- Closes the gap between a cabinet's floor and the foot of its two doors, and takes the wire seal.
- Measured in mm from the cabinet's middle (x), the doors' outer faces (y, rearward) and their lower edge (z, upward).
- Fixed under the floor, whose flat underside is at z 8 and starts at y 25.5. The floor's upright sill has its front face at y 20.5.
- The shut doors' inner faces are at y 2. They should bear on this part near the middle, well away from the hinges at x ±461.
- Upright lips stand at x ±437; rain runs down outside them and must fall free.
- The right door has a seal slot 25 wide and 5 high, centred at x 146, z 8.5. A wire pushed in there must come out below.
- No straight 2.5 mm wire may pass. Outdoors, in rain.
- 400 needed each year.

A flat strip is enough here, so it is laser cut from 2 mm galvanised DX51D and needs no bend.

It is 872 mm long, which leaves 1 mm to the lip at each end and keeps the rain channels outside them open below. From front to back it runs from y 3 to 48. That puts 22.5 mm under the flat of the floor, room for spot welds.

Over the middle 340 mm the front edge stands 1 mm further forward, at y 2, and the doors shut against it. Elsewhere there is a 1 mm gap. An edge that touched all along could meet a door near its hinge first and hold the latch side open.

The seal slot is 2 mm wide and runs 16 mm front to back at x 146, just behind the door's slot. A straight seal wire can slant down through both slots, while a 2.5 mm wire can't follow.

The part in FreeCAD (millimetres):

```python
"""Threshold. Closes the gap between sill and doors. A seal wire runs straight in by the door's slot, slanting down through this one.

Here z = 0 is the top face, which lies 8 above the doors' lower edge."""

import FreeCAD as App
import Part
from FreeCAD import Vector

DOOR_T = 2  # 14 gauge
GUTTER_EDGE = 3
THRESHOLD_W, THRESHOLD_L, SEAL_SLOT, SEAL_Y = 872, 45, 16, 12
LAND_W = 340
SLOT_X = 146

plate = Part.makeBox(THRESHOLD_W, THRESHOLD_L, DOOR_T, Vector(-THRESHOLD_W / 2, GUTTER_EDGE, -DOOR_T))
plate = plate.makeFillet(2, [e for e in plate.Edges if e.BoundBox.ZLength > DOOR_T / 2])
land = Part.makeBox(LAND_W, DOOR_T, DOOR_T, Vector(-LAND_W / 2, DOOR_T, -DOOR_T))

r = DOOR_T / 2
x0, x1 = SLOT_X - r, SLOT_X + r
y0, y1 = SEAL_Y - SEAL_SLOT / 2 + r, SEAL_Y + SEAL_SLOT / 2 - r
slot_wire = Part.Wire([
    Part.LineSegment(Vector(x1, y0, -DOOR_T), Vector(x1, y1, -DOOR_T)).toShape(),
    Part.Arc(Vector(x1, y1, -DOOR_T), Vector(SLOT_X, y1 + r, -DOOR_T), Vector(x0, y1, -DOOR_T)).toShape(),
    Part.LineSegment(Vector(x0, y1, -DOOR_T), Vector(x0, y0, -DOOR_T)).toShape(),
    Part.Arc(Vector(x0, y0, -DOOR_T), Vector(SLOT_X, y0 - r, -DOOR_T), Vector(x1, y0, -DOOR_T)).toShape(),
])
slot = Part.Face(slot_wire).extrude(Vector(0, 0, DOOR_T))

threshold = plate.fuse(land).removeSplitter().cut(slot)

result = threshold
Part.show(result)
```
